This part closes one side of a fishing reel's gear case and carries one crank bearing. Origin: main shaft axis, on the joint plane; x outward, y toward the rod, z forward.

- Bearing 16 × 5 mm, from x 7.8 to 12.8, on the crank axis at y 6.5, z −10.5. Load 250 N radial, from the hand. An 8 mm axle passes out through it to x 16.6.
- Housing spigots 3.4 mm across, 1 mm high, at (y, z) = (−10.1, −5.5) and (21, −0.3). Holes for 2 mm screws there and at (19.5, −22.5).
- Housing flange closes the front at z 4.2. A pad of the housing crosses the joint to x 4.6, at y −13.2 to −7.4, from z −2.4 forward.
- Clear a 28.6 mm gear on the crank axis, x 3.2 to 6.5, and a slider reaching x 2.3 and forward to z −9. At the back of its stroke its rear edge runs through (y, z) = (−5.5, −32.6), (−4.6, −33.5), (9, −33.5), (10.9, −31.5), (10.9, −29.1) and (15.9, −29.1), the last corner rounded 0.5 mm; its 5.7 mm round boss at y 0 reaches x 2.9 and z −34.
- Half-enclose a 2.5 mm rod end at y 13.5, z −31.6, and a 4.4 mm post at y 19.3, z −30.6 to −25.2.
- A trim ring fits round the bearing housing: 20 mm inside at x 10.4, 19.5 mm at x 14.2, then a lip 13.36 mm inside to x 15.3.
- Rain and spray; 100,000 a year.

The cover is a rounded shell with several bosses, needed in large numbers, so I mould it in PA6-GF30 and paint it. The wall is about 1.5 mm at the joint, and the screw bosses are drafted 1 degree.

The crank bearing has a twin in the housing, so position matters most. One spigot enters a 3.5 mm round hole. The other enters a slot of the same width, 0.5 mm longer, lying along the line between them. The pair fixes the cover without fighting over their spacing. The 16 mm seat is moulded undersize and bored from the joint face and those two holes, because a moulded bore would not hold the bearing's fit.

The seat has a shoulder at x 12.8, and the boss narrows outside it to a neck with 0.9 mm of room round the axle. Screw heads sit in 4.2 mm recesses, on seats 3.5 mm from the joint. Half-bores in the joint face take the rod and the post.

The model, in FreeCAD:

```python
"""Side cover."""

import FreeCAD as App
import Part
from FreeCAD import Vector
from math import radians, tan

RECESS = 4.2
CASE_UNDER, CASE_OVER, CASE_TAIL, CASE_FRONT = -13, 24.8, -37.3, 8
CASE_CURVE = [(CASE_UNDER, -18), (-11, -27.5), (-7, -35), (2, CASE_TAIL), (12, -34.5), (20, -27), (24.2, -15), (CASE_OVER, -3), (24.4, CASE_FRONT)]
CASE_OUTSIDE = [(0, 0, 0, 0, 0), (4, 0.4, 0.3, 0.6, 1.2), (7.3, 1.7, 1.3, 2, 5), (9.4, 3.7, 3, 4.2, 9.5), (10.3, 6, 5, 7, 13)]
CASE_INSIDE = [(0, 1.5, 1.5, 1.5, 1.5), (3.5, 1.8, 1.8, 1.8, 2.7), (6.4, 2.8, 2.5, 2.9, 6.2), (8, 4.4, 3.8, 4.8, 10.2), (8.7, 6.5, 5.5, 7.4, 13.4)]
COVER_SCREWS, COVER_SEAT, SPIGOT_D, SPIGOT_PLAY, SLOT_LEAN = [(-10.1, -5.5), (21, -0.3), (19.5, -22.5)], 3.5, 3.4, 0.1, 10
CRANK_Y, CRANK_Z = 6.5, -10.5
SIDE_BEARING_X = 7.8
BOSS_X = 14.2
NECK_X = 16.2
SIDE_SEAT = 16
BEARING_W = 5
GUARD_POST = (0, 19.3, -30.6)
POST_D = 4.4
POST_H = 5.4
FLANGE_BACK = 4.2
GUIDE_Y = 13.5
GUIDE_Z = -31.6
GUIDE_BORE = 2.7
DETENT_FLOOR = -8.5


def lathed(profile, y, z):
    """Revolves a profile (radius, x) about the line along X through (y, z)."""
    # the seam faces the nearer case wall, so that it never splits a boss
    side = 1 if y > CRANK_Y else -1
    points = [Vector(x, y + side * radius, z) for radius, x in profile]
    face = Part.Face(Part.makePolygon(points + points[:1]))
    return face.revolve(Vector(0, y, z), Vector(1, 0, 0), 360)


def drafted_block(x1, x2, y1, y2, z1, z2):
    """A block from x1 to x2 whose four sides draw in by 1 degree."""
    inset = abs(x2 - x1) * tan(radians(1))
    plan = Part.makePolygon([
        Vector(x1, y1, z1), Vector(x1, y2, z1),
        Vector(x2, y2 - inset, z1), Vector(x2, y1 + inset, z1),
        Vector(x1, y1, z1),
    ])
    elevation = Part.makePolygon([
        Vector(x1, y1, z1), Vector(x1, y1, z2),
        Vector(x2, y1, z2 - inset), Vector(x2, y1, z1 + inset),
        Vector(x1, y1, z1),
    ])
    return Part.Face(plan).extrude(Vector(0, 0, z2 - z1)).common(
        Part.Face(elevation).extrude(Vector(0, y2 - y1, 0))
    )


def case_form(rows):
    """The rounded gear case, or the room in it."""
    sections = []
    for x, under, over, tail in [(-r[0], *r[1:4]) for r in rows[:0:-1]] + [(*r[:3], r[4]) for r in rows]:
        wide = 1 - (under + over) / (CASE_OVER - CASE_UNDER)
        long = 1 - tail / (CASE_FRONT - CASE_TAIL)
        points = [
            Vector(x, CASE_UNDER + under + (y - CASE_UNDER) * wide, CASE_FRONT + (z - CASE_FRONT) * long)
            for y, z in [(CASE_UNDER, CASE_FRONT), *CASE_CURVE]
        ]
        curve = Part.BSplineCurve()
        curve.interpolate(Points=points[1:], Parameters=[float(i) for i in range(len(CASE_CURVE))])
        sections.append(Part.Wire([
            Part.makeLine(points[0], points[1]),
            curve.toShape(),
            Part.makeLine(points[-1], points[0]),
        ]))
    # solid, not ruled, not closed, degree up to 8
    return Part.makeLoft(sections, True, False, False, 8)


# the room in the case, less the screw bosses and the guide rod's seat
room = case_form(CASE_INSIDE)
for y, z in COVER_SCREWS:
    room = room.cut(lathed([(0, 11), (3, 11), (3 - 12 * tan(radians(1)), -1), (0, -1)], y, z))
for y, z in [(11.2, -29.3), (16.2, -23)]:
    room = room.cut(drafted_block(11, -1, y, 28, -40, z))

# one half of the case, up to the flange's drafted rear face
back = FLANGE_BACK - 0.05
half_space = Part.Face(Part.makePolygon([
    Vector(0, -50, -50),
    Vector(20, -50, -50),
    Vector(20, -50, back + 20 * 0.011),
    Vector(0, -50, back),
    Vector(0, -50, -50),
])).extrude(Vector(0, 100, 0))
cover = case_form(CASE_OUTSIDE).cut(room).common(half_space)

# the crank boss and its bearing seat
crank_boss = lathed(
    [(0, SIDE_BEARING_X), (9.5, SIDE_BEARING_X), (9.8, 9.5), (9.6, BOSS_X), (6.6, BOSS_X), (6.6, NECK_X), (0, NECK_X)],
    CRANK_Y, CRANK_Z,
)
rim = [e for e in crank_boss.Edges if isinstance(e.Curve, Part.Circle) and abs(e.Curve.Radius - 9.6) < 0.01]
crank_boss = crank_boss.makeFillet(0.6, rim)
seat, floor = SIDE_SEAT / 2, SIDE_BEARING_X + BEARING_W
crank_bore = lathed(
    [(0, 7), (seat, 7), (seat, floor), (6.9, floor), (6.9, floor + 0.3), (4.9, floor + 0.3), (4.9, 17), (0, 17)],
    CRANK_Y, CRANK_Z,
)
cover = cover.fuse(crank_boss).cut(crank_bore)

guide_bore = Part.makeCylinder(GUIDE_BORE / 2, 4, Vector(0, GUIDE_Y, GUIDE_Z - 0.2 + 4), Vector(0, 0, -1))
cover = cover.cut(guide_bore)

# room for the housing's pad
play = 0.15
switch_top = DETENT_FLOOR + 1.1 + play
switch_block = drafted_block(-10, 4.6 + play, -16, switch_top, -2.4 - play, 5.5)
cover = cover.cut(switch_block)

post_bore = Part.makeCylinder(
    (POST_D + 0.3) / 2,
    POST_H + 5.15,
    Vector(GUARD_POST[0], GUARD_POST[1], GUARD_POST[2] + POST_H + 0.15),
    Vector(0, 0, -1),
)
cover = cover.cut(post_bore)

# a hole and a slot for the spigots
spigot_d = SPIGOT_D + SPIGOT_PLAY
spigot_r = spigot_d / 2
spigot_hole = Part.makeCylinder(spigot_r, 1.2, Vector(0, *COVER_SCREWS[0]), Vector(1, 0, 0))
half = 0.5 / 2
slot_wire = Part.Wire([
    Part.LineSegment(Vector(0, -half, -spigot_r), Vector(0, half, -spigot_r)).toShape(),
    Part.Arc(Vector(0, half, -spigot_r), Vector(0, half + spigot_r, 0), Vector(0, half, spigot_r)).toShape(),
    Part.LineSegment(Vector(0, half, spigot_r), Vector(0, -half, spigot_r)).toShape(),
    Part.Arc(Vector(0, -half, spigot_r), Vector(0, -half - spigot_r, 0), Vector(0, -half, -spigot_r)).toShape(),
])
spigot_slot = Part.Face(slot_wire).extrude(Vector(1.2, 0, 0))
spigot_slot.rotate(Vector(0, 0, 0), Vector(1, 0, 0), SLOT_LEAN)
spigot_slot.translate(Vector(0, *COVER_SCREWS[1]))
cover = cover.cut(spigot_hole).cut(spigot_slot)

for y, z in COVER_SCREWS:
    cover = cover.cut(lathed(
        [(0, 0), (1.2, 0), (1.2, COVER_SEAT), (RECESS / 2, COVER_SEAT), (RECESS / 2 + 0.1, 12), (0, 12)],
        y, z,
    ))

result = cover.removeSplitter()
Part.show(result)
```
